This is the only moving digit of a toddler's prosthetic hand. Design its rigid core; a soft skin goes over the outer part.

1. Datum: x from the wrist seam, negative toward the fingertips; y across and z up, both from the forearm's axis. Positions are with the hand shut.
2. It turns 50 degrees on a 4 mm pin along y at x = -25, z = -5, in a slot from y = -4.35 to 15.35.
3. A link 3 mm thick, 5 mm wide and 22 mm between pins lies on y = 0, and its far pin slides along z = 0. Its near pin, 2 x 8 mm, is at x = -22.4, z = 4.7, and brings up to 135 N if the thumb is held.
4. With its skin the tip ends near x = -64, z = -21, y = 11.3, between two fixed fingertips.
5. The palm's window is round, 12.35 mm in radius about the pin, from y = 1.5 to 15.35. No gap in it may open as the thumb turns.
6. The hand has a stop pocket above the pin, 16 mm in radius, y = 6.15 to 13.85. Its flat ends lie 4.5 mm outside lines from the pin that lean 8 and 62 degrees from upright toward the wrist: the first stops the thumb 50 degrees open, the second 4 degrees past shut.
7. 90 N across the core at x = -58, either way. Wet and sandy; 40 a year.

Sintered PA12, printed lying on its side, makes hub, lever, stop and shaft in one piece. The pivot is reamed to 4.1 mm and runs dry on the pin. The lever's fork is drilled in the same jig, so both holes are parallel.

The hub is 19 mm long and 14 mm across, which steadies a tip 42 mm away. The lever has two cheeks of 2.15 mm round the link. 135 N on a 2 mm pin press them with about 16 MPa. A flat on the hub clears the link when the thumb is wide open.

The shaft tapers from about 13 mm thick near the hub to 5.8 mm at its end. 90 N there bend it to 9 to 11 MPa along most of its length, so no section is wasted.

A heel of 12 mm radius, round about the pin, fills the palm's window at every angle. A horn 9 x 7 mm meets the pocket's ends. It takes about 190 N at its tip, or 17 MPa at its foot, and spares the link.

The part in build123d (millimetres):

```python
"""Thumb."""

import math
from build123d import *

PLAY = 0.35  # each side of a sliding or swinging piece
EDGE_BREAK = 0.3
OVAL_POINTS = 16
PIVOT_X, PIVOT_Z = -25, -5
THUMB_RANGE = 50
HUB_R, HUB_Y = 7, (-4, 15)
HEEL_R = 12
HEEL_ANGLES = (238, 372)
HEEL_EDGE_R = 4
HORN_R, HORN_W, HORN_Y, HORN_LEAN, HORN_CORNER_R = 15.5, 9, (6.5, 13.5), 8, 0.5  # the horn meets the hand both ways, so that a knock spares the link
THUMB_ROWS = [(-25.9, 8.3, -6.1, 48, 13.4, 14), (-30.8, 8.6, -11.8, 43, 14.4, 15), (-37.2, 9.9, -17.2, 30, 15, 14.4), (-44.8, 10.8, -20.7, 17, 13.8, 12.6), (-52, 11.2, -21.7, 4, 12.4, 10.6), (-58.3, 11.3, -21.5, -4, 11, 9), (-62.4, 11.3, -21, -8, 8.6, 6.6), (-64.2, 11.3, -20.7, -8, 4, 2.8)]
THUMB_SKINS = [0.6, 0.7, 0.9, 1.2, 1.5, 1.6]
THUMB_PIN_D = 4
LEVER = 10
LEVER_LEAN = 15
LEVER_W = 8
EYE_R = 3
LINK_L, LINK_T, LINK_R, LINK_ROOM = 22, 3, 2.5, 0.7
LINK_PIN_D = 2
PIN_PLAY = 0.1


def lever_pin(opening):
    a = math.radians(LEVER_LEAN - opening)
    return PIVOT_X + LEVER * math.sin(a), PIVOT_Z + LEVER * math.cos(a)


def link_tilt(opening):
    return math.degrees(math.asin(lever_pin(opening)[1] / LINK_L))


FORK_Y = LINK_T / 2 + PLAY


def across(x, z, tilt, y=0):
    """A plane across the limb; with a positive tilt the limb falls toward the fingers."""
    a = math.radians(tilt)
    return Plane((x, y, z), x_dir=(0, 1, 0), z_dir=(math.cos(a), 0, math.sin(a)))


def side(y):
    """The side view's plane at y; it extrudes toward -y."""
    return Plane.XZ.offset(-y)


def ring(plane, points):
    return Wire([Edge.make_spline([plane.from_local_coords(p) for p in points], periodic=True, parameters=list(range(len(points) + 1)))])


def oval_loft(rows, inset=0):
    """A smooth body through ovals (x, y, z, tilt, width, height)."""
    turns = [k * math.tau / OVAL_POINTS for k in range(OVAL_POINTS)]
    return Solid.make_loft([ring(across(x, z, tilt, y), [((width / 2 - inset) * math.sin(t), (inset - height / 2) * math.cos(t)) for t in turns]) for x, y, z, tilt, width, height in rows])


def heel(start, end, grow=0):
    """The thumb's heel between two angles, with its outer edge rounded."""
    with BuildPart() as body:
        with BuildSketch(Plane((PIVOT_X, 0, PIVOT_Z), x_dir=(0, 1, 0), z_dir=Vector(0, 0, -1).rotate(Axis.Y, -start))) as section:
            with Locations((FORK_Y - grow, 0)):
                Rectangle(HUB_Y[1] - FORK_Y + 2 * grow, HEEL_R + grow, align=Align.MIN)
            fillet(section.vertices().sort_by_distance((HUB_Y[1], HEEL_R))[0], HEEL_EDGE_R + grow)
        revolve(axis=Axis((PIVOT_X, 0, PIVOT_Z), (0, -1, 0)), revolution_arc=end - start)
    return body.part


def horn_point(across_it, along_it, opening):
    """A point of the horn, which stands nearly upright when the thumb is wide open."""
    return Vector(PIVOT_X, PIVOT_Z) + Vector(across_it, along_it).rotate(Axis.Z, opening - THUMB_RANGE - HORN_LEAN)


def thumb_root():
    """Hub and heel."""
    with BuildPart() as root:
        with BuildSketch(side(HUB_Y[1])):
            with Locations((PIVOT_X, PIVOT_Z)):
                Circle(HUB_R)
        extrude(amount=HUB_Y[1] - HUB_Y[0])
        chamfer(root.edges().filter_by(GeomType.CIRCLE), EDGE_BREAK)
        add(heel(*HEEL_ANGLES))
    return root.part


def thumb_core():
    return oval_loft([(*place, width - 2 * skin, height - 2 * skin) for (*place, width, height), skin in zip(THUMB_ROWS, THUMB_SKINS)])


pin = lever_pin(0)
with BuildPart() as thumb:
    add(thumb_core())
    add(thumb_root())
    with BuildSketch(side(HORN_Y[1])) as horn:
        Polygon(*(horn_point(way * HORN_W / 2, along, 0) for way, along in ((-1, 0), (1, 0), (1, 2 * HORN_R), (-1, 2 * HORN_R))), align=None)
        with Locations((PIVOT_X, PIVOT_Z)):
            Circle(HORN_R, mode=Mode.INTERSECT)
        fillet(horn.vertices().sort_by_distance((PIVOT_X, PIVOT_Z))[2:], HORN_CORNER_R)
    extrude(amount=HORN_Y[1] - HORN_Y[0])
    with BuildSketch(side(LEVER_W / 2), side(-FORK_Y)):
        SlotCenterPoint(((PIVOT_X + pin[0]) / 2, (PIVOT_Z + pin[1]) / 2), pin, 2 * EYE_R)
    extrude(amount=LEVER_W / 2 - FORK_Y)
    with BuildSketch(side(FORK_Y)):  # a flat on the hub, over which the link lies when the thumb is wide open
        with Locations(Pos(*pin) * Rot(0, 0, -THUMB_RANGE - link_tilt(THUMB_RANGE))):
            Rectangle(2 * LINK_L, 2 * (LINK_R + LINK_ROOM))
    extrude(amount=2 * FORK_Y, mode=Mode.SUBTRACT)
    with BuildSketch(side(HUB_Y[1])):
        with Locations((PIVOT_X, PIVOT_Z)):
            Circle((THUMB_PIN_D + PIN_PLAY) / 2)
    with BuildSketch(side(LEVER_W / 2)):
        with Locations(pin):
            Circle((LINK_PIN_D + PIN_PLAY) / 2)
    extrude(amount=20, mode=Mode.SUBTRACT)

result = thumb.part
```
